- Job: main top cover of a benchtop tester's base. It must come off forwards with the columns standing. 40 a year.
- Datum: base centre; x right, y back, mm.
- Rests on M3 threads: front flange y −203 (x −188, ±61.5, 188.3); rear flange y 267 (x ±61.5); left wall x −254 (y −147, 22, 195).
- Separate covers begin at x 193.95, and behind y 209.65 where |x| exceeds 168.15. Shared joint plates: M3 at (188.3, −56), (188.3, 183), (±162.5, 235).
- Goes round: column 50.8 square at (−220, 219.4); gas spring at (−181, 200), no finger gap (its 6 rod stands in the deck; its 15 cylinder slides down from above and enters the deck in the last 6 mm); cable grommet 13 × 27 at (185.5, 207).
- A moving table stack passes through, sweeping ±132 by ±143.
- Carries a 0.4 kg frame, 334 × 352, centred at (0, 12), with M2.5 threads at (±100, −161.5 and 185.5) and (±164.5, −108 and 132).
- Service hatch, 53 × 90, at (−214, 67); screws M4 at (−223, 44 and 90).
- Dry laboratory.

The deck carries almost nothing, so flat sheet does: 5052-H32, 1.9 mm, laser-cut with no bends. Every cut-out comes from the same program, which suits an outline this irregular.

Taking it off forwards decides the outline. Behind y 209.35 it narrows to a tongue 335.7 mm wide, which passes between the gas spring and the cables. The cut-outs for column, spring and grommet are open to the rear, so nothing has to be threaded through them.

The table opening is 306 × 290 mm: 21 mm clear each side in x and 2 mm in y. Round the spring's cylinder the notch leaves 2 mm in front and on both sides. Mostly, though, only the 6 mm rod stands there, with 6.5 mm. A notch open to the column would leave 10.6 mm on the left, so a 3.6 mm web stands between the two. A fingertip still goes into 6.5 mm, and the cylinder's end still comes down to the deck, so the sheet alone doesn't keep fingers safe. The right column's designer is therefore asked to stop the beam that carries the cylinder 31 mm higher, on an M8 cap screw beside the right rail like the one that stops it at the top, at x 235.5 and 142.5 mm above the deck: the cylinder's end then stays 25 mm above the deck, which leaves room for a finger. The beam still comes down 95 mm and the Z slide 50, 145 in all, and the micro tip needs 143 to reach the bare sample plate. The 6.5 mm gap stays, with only the standing rod in it: a notch cut close to the rod would have the cylinder land on the deck if that screw were left out. Until the screw is in, the cylinder can crush a fingertip here. The column gets 0.5 mm a side.

A 36 × 30 mm opening lies under the hatch. Its two M4 screws go into clinch nuts, because 1.9 mm of aluminium holds too little thread. Seams have 0.3 mm of gap.

The model, in CadQuery:

```python
"""Deck."""

import cadquery as cq

SIDES = (-1, 1)
BASE_D = 560
HALF_D = BASE_D / 2
DECK_T, DECK_HALF, DECK_FRONT, SEAM_X, SEAM_GAP = 1.9, 258, -209, 193.8, 0.3
DECK_EDGE_X, DECK_FRONT_Y, DECK_REAR_Y, SEAM_PITCH = 254, -203, 267, 11
DECK_SCREW_X = (-188, -61.5, 61.5)
TONGUE_X, TONGUE_Y = 168, 209.5  # corner plates close the deck behind the columns, so that it lifts off with the portal standing
HATCH_AT, HATCH_SCREW = (-214, 67), (-9, 23)
HATCH_OPENING = (36, 30)
TABLE_Y = 12
Y_TRAVEL = (87, 63)
Y_MIDDLE = (Y_TRAVEL[1] - Y_TRAVEL[0]) / 2
RIM = (334, 352, 20)
RIM_WALL = 5
RIM_SCREWS = (100, 120)
DECK_OPENING = (306, 290)
COLUMN = 50.8
COLUMN_X = 220
COLUMN_FRONT = 194
COLUMN_Y = COLUMN_FRONT + COLUMN / 2
SPRING_X = -181
SPRING_Y = 200
BUNDLE_X = 185.5
BUNDLE_Y = 207
GROMMET = (10, 24)
CLEAR = {2: 2.4, 2.5: 2.9, 3: 3.4, 4: 4.5, 5: 5.5, 6: 6.6, 8: 9}
CLINCH = {3: (4.2, 6.3, 1.5), 4: (5.4, 7.9, 2)}


def square(a, b):
    return [(i * a, j * b) for i in SIDES for j in SIDES]


SEAM_L = SEAM_X - SEAM_PITCH / 2
SEAM_TONGUE = TONGUE_X - SEAM_PITCH / 2
DECK_FRONT_SCREWS = [(x, DECK_FRONT_Y) for x in (*DECK_SCREW_X, SEAM_L)]
DECK_REAR_SCREWS = [(x, DECK_REAR_Y) for x in DECK_SCREW_X[1:]]
DECK_SIDE_SCREWS = [(-DECK_EDGE_X, y) for y in (-147, 22, 195)]
SEAM_SCREWS = [(SEAM_L, -56), (SEAM_L, 183), (-SEAM_TONGUE, 235), (SEAM_TONGUE, 235)]
HATCH_NUTS = [(HATCH_AT[0] + HATCH_SCREW[0], HATCH_AT[1] + s * HATCH_SCREW[1]) for s in SIDES]
RIM_FIXING = [(x, TABLE_Y + y) for x, y in square(RIM_SCREWS[0], (RIM[1] - RIM_WALL) / 2) + square((RIM[0] - RIM_WALL) / 2, RIM_SCREWS[1])]


def slab(length, width, radius, at):
    """A rectangle with round corners, as thick as the deck."""
    return (
        cq.Workplane("XY")
        .box(length, width, DECK_T, centered=(True, True, False))
        .edges("|Z")
        .fillet(radius)
        .translate((*at, 0))
    )


def bore(d, points):
    return cq.Workplane("XY").pushPoints(points).circle(d / 2).extrude(DECK_T)


right, tongue, step = (v - SEAM_GAP / 2 for v in (SEAM_X, TONGUE_X, TONGUE_Y))
deck = (
    cq.Workplane("XY")
    .polyline([
        (-DECK_HALF, DECK_FRONT),
        (right, DECK_FRONT),
        (right, step),
        (tongue, step),
        (tongue, HALF_D - 1),
        (-tongue, HALF_D - 1),
        (-tongue, step),
        (-DECK_HALF, step),
    ])
    .close()
    .extrude(DECK_T)
    .edges("|Z").edges("<X").edges("<Y")
    .fillet(2)
)

# notched where it meets the left column and the cable grommet
deck = deck.cut(slab(COLUMN + 1, COLUMN + 1, 1, (-COLUMN_X, COLUMN_Y)))
deck = deck.cut(slab(2 * (GROMMET[0] + 3), GROMMET[1] + 3, (GROMMET[0] + 3) / 2, (BUNDLE_X + (GROMMET[0] + 3) / 2, BUNDLE_Y)))
deck = deck.cut(bore(CLEAR[3], DECK_FRONT_SCREWS + DECK_REAR_SCREWS + DECK_SIDE_SCREWS + SEAM_SCREWS))

deck = deck.cut(slab(*DECK_OPENING, 4, (0, TABLE_Y + Y_MIDDLE)))

# the gas spring's way: 2 mm round its cylinder, 6.5 mm round its rod; the cylinder can crush a fingertip here until the right column has the higher stop asked for
spring_y0, spring_y1 = SPRING_Y - 9.5, TONGUE_Y + 5
deck = deck.cut(slab(19, spring_y1 - spring_y0, 3, (SPRING_X, (spring_y0 + spring_y1) / 2)))

deck = deck.cut(slab(*HATCH_OPENING, 3, HATCH_AT))
deck = deck.cut(bore(CLEAR[2.5], RIM_FIXING))
deck = deck.cut(bore(CLINCH[4][0], HATCH_NUTS))

result = deck
```
